Spray tips wear and clog, so the user changes them in the field, often with gloves on. Each tip is held to its nozzle body by a screw cap, which is yours to design. A drone has four, which makes 800 a year.

From the nozzle body's lower end:
- The body has an outside thread, M16 x 1.5, 12 mm long.
- Against its end lies a rubber seal, 14 mm across and 1.5 mm thick, to be squeezed by 0.3 mm.
- Below that is the tip's flange, 14 mm across and 3 mm thick. The tip's nose, 10 mm across, must stick out freely.
- On two of the four bodies the anti-drip valve stands beside the cap. Its near face is 21 mm from the thread's axis, and it reaches 3.5 mm below the body's end.

The pump can reach 5 bar, which pushes on the tip with up to 77 N. Crop chemicals run over the cap, and it lies in the sun.

At 800 a year a small injection mould pays, as long as it stays simple. So the thread is not moulded, which would need an unscrewing core. The cap comes out with a plain 14.5 mm core hole and is tapped M16 x 1.5 afterwards. Acetal cuts cleanly and stands up to most crop chemicals. Plain acetal turns chalky and brittle in the sun, so the cap needs a UV-stabilised grade.

The floor is 2 mm thick with a 10.5 mm hole for the tip's nose. The thread runs 6.4 mm down from the rim. With tip and squeezed seal in place, 5.8 mm of it engages, nearly four turns against 77 N.

For gloves the outside is a rounded octagon about 35 mm across and 12 high, which passes the valve by 3 mm. Solid, it would sink and cool slowly, so a well separates the grip from the 20.5 mm threaded boss. That leaves about 2 mm of wall in the grip and 3 mm in the boss before tapping. The walls have about 1° of draft toward the open rim, where the mould parts.

On the drone the well opens upward. Without a drain it can hold up to 4 ml of crop chemicals, which spill over the user's hand when the cap comes off. So the well's floor has four 3.5 mm holes, 13 mm from the axis and in line with every second corner of the octagon, where the well is widest. Plain pins in the mould form them, and they lie outside the boss, clear of the floor that bears the tip.

The part in FreeCAD (millimetres):

```python
"""Nozzle cap. Its underside is z = 0 and it opens upward; when fitted, the nozzle body's lower end lies at z = 6.2."""

import math

import FreeCAD as App
import Part
from FreeCAD import Vector

NOZZLE_THREAD = 16
GREEN_D, GREEN_HIGH, GREEN_WALL, GREEN_LOBES, GREEN_HOLE, GREEN_BOSS, GREEN_CORE, GREEN_TAP = 36, 12, 2, 8, 10.5, 20.5, 14.5, 6.4
GREEN_DRAIN, GREEN_DRAIN_R = 3.5, 13


def polar(radius, angle, z=0):
    return Vector(radius * math.cos(angle), radius * math.sin(angle), z)


def lobed_wire(radius, corner, z, grow=0):
    """Regular polygon with rounded corners, offset outward by grow."""
    half = math.pi / GREEN_LOBES
    centre_r = radius - corner / math.cos(half)
    arcs = []
    for i in range(GREEN_LOBES):
        a = 2 * half * i
        centre = polar(centre_r, a, z)
        arcs.append([centre + polar(corner + grow, a + t) for t in (-half, 0, half)])
    edges = []
    for i, (start, middle, end) in enumerate(arcs):
        edges.append(Part.Arc(start, middle, end).toShape())
        edges.append(Part.LineSegment(end, arcs[(i + 1) % GREEN_LOBES][0]).toShape())
    return Part.Wire(edges)


def lobed_solid(radius, corner, z):
    """GREEN_HIGH tall, widening upward by 1 degree."""
    grow = GREEN_HIGH * math.tan(math.radians(1))
    return Part.makeLoft([lobed_wire(radius, corner, z), lobed_wire(radius, corner, z + GREEN_HIGH, grow)], True, True)


def nozzle_cap_blank():
    """As moulded, with the core hole of its thread."""
    grip = lobed_solid(GREEN_D / 2, 6, 0)
    well = lobed_solid(GREEN_D / 2 - GREEN_WALL, 4, GREEN_WALL)
    boss = Part.makeCone(GREEN_BOSS / 2 + 0.3, GREEN_BOSS / 2, GREEN_HIGH)
    cap = grip.cut(well).fuse(boss).removeSplitter()
    cap = cap.makeFillet(0.7, [e for e in cap.Edges if abs(e.CenterOfMass.z - GREEN_WALL) < 0.1])
    cap = cap.cut(Part.makeCone(GREEN_CORE / 2 - 0.12, GREEN_CORE / 2, GREEN_HIGH, Vector(0, 0, GREEN_WALL)))
    cap = cap.cut(Part.makeCylinder(GREEN_HOLE / 2, GREEN_HIGH + 2, Vector(0, 0, -1)))
    drains = GREEN_LOBES // 2
    for i in range(drains):  # they drain the well, at every second corner
        cap = cap.cut(Part.makeCylinder(GREEN_DRAIN / 2, GREEN_HIGH + 2, polar(GREEN_DRAIN_R, 2 * math.pi * i / drains, -1)))
    return cap


cap = nozzle_cap_blank()
cap = cap.cut(Part.makeCylinder(NOZZLE_THREAD / 2, GREEN_TAP, Vector(0, 0, GREEN_HIGH - GREEN_TAP)))

result = cap
Part.show(result)
```
